Background: the front bearing of a servo motor sits in an aluminium hub that loosens its grip when hot. This part keeps the bearing's outer ring in place.

Datum: the bearing's rear face, z toward the rotor.

- Bearing 6304: outer ring 52 mm outside, 42.2 mm inside at its face; the shield and inner ring must stay free.
- The hub's face lies at z = -0.2, with four M4 threads at radius 32 mm, at 22.5° and every 90° on.
- A 76 mm ring spins with its face at z = 6.5.
- The housing's bore round it is 86 mm.
- Thrust of 275 N toward the rotor.
- Screw heads are 2.2 mm high.
- 110 °C; 5,000 a year.

The bearing stands 0.2 mm proud of its hub, so a flat plate touches the outer ring alone and the screws draw it down onto that ring. No step or recess is needed, and the part can be a plain stamping.

It is 2.5 mm S355, zinc plated. With the 2.2 mm screw heads it reaches z = 4.7, which leaves 1.8 mm to the spinning ring. The thrust comes to 69 N a screw, with a lever of 7.1 mm from the edge of the contact to the screw.

The 45 mm bore clears the shield and bears on the ring over a width of at most 2.4 mm, inside its chamfer of at least 1.1 mm. The outside is 76 mm, which keeps 3.7 mm of metal beyond the 4.5 mm screw holes and 5 mm to the housing. The die punches those holes first and uses them as pilots for the bore and the blank.

The part in FreeCAD (millimetres):

```python
"""Clamp plate. Bears on the front bearing's outer ring only."""

from math import cos, radians, sin

import FreeCAD as App
import Part
from FreeCAD import Vector

TIE_HOLE = 4.5
FRONT_RIBS = 8
HUB_LIP_D = 45
CLAMP_D = 76
CLAMP_T = 2.5
CLAMP_SCREW_R = 32


def polar(r, angle):
    return r * cos(radians(angle)), r * sin(radians(angle))


QUARTERS = (0, 90, 180, 270)
CLAMP_SCREWS = [polar(CLAMP_SCREW_R, a + 180 / FRONT_RIBS) for a in QUARTERS]

plate = Part.makeCylinder(CLAMP_D / 2, CLAMP_T)
plate = plate.cut(Part.makeCylinder(HUB_LIP_D / 2, CLAMP_T))
for x, y in CLAMP_SCREWS:
    plate = plate.cut(Part.makeCylinder(TIE_HOLE / 2, CLAMP_T, Vector(x, y, 0)))

result = plate
Part.show(result)
```
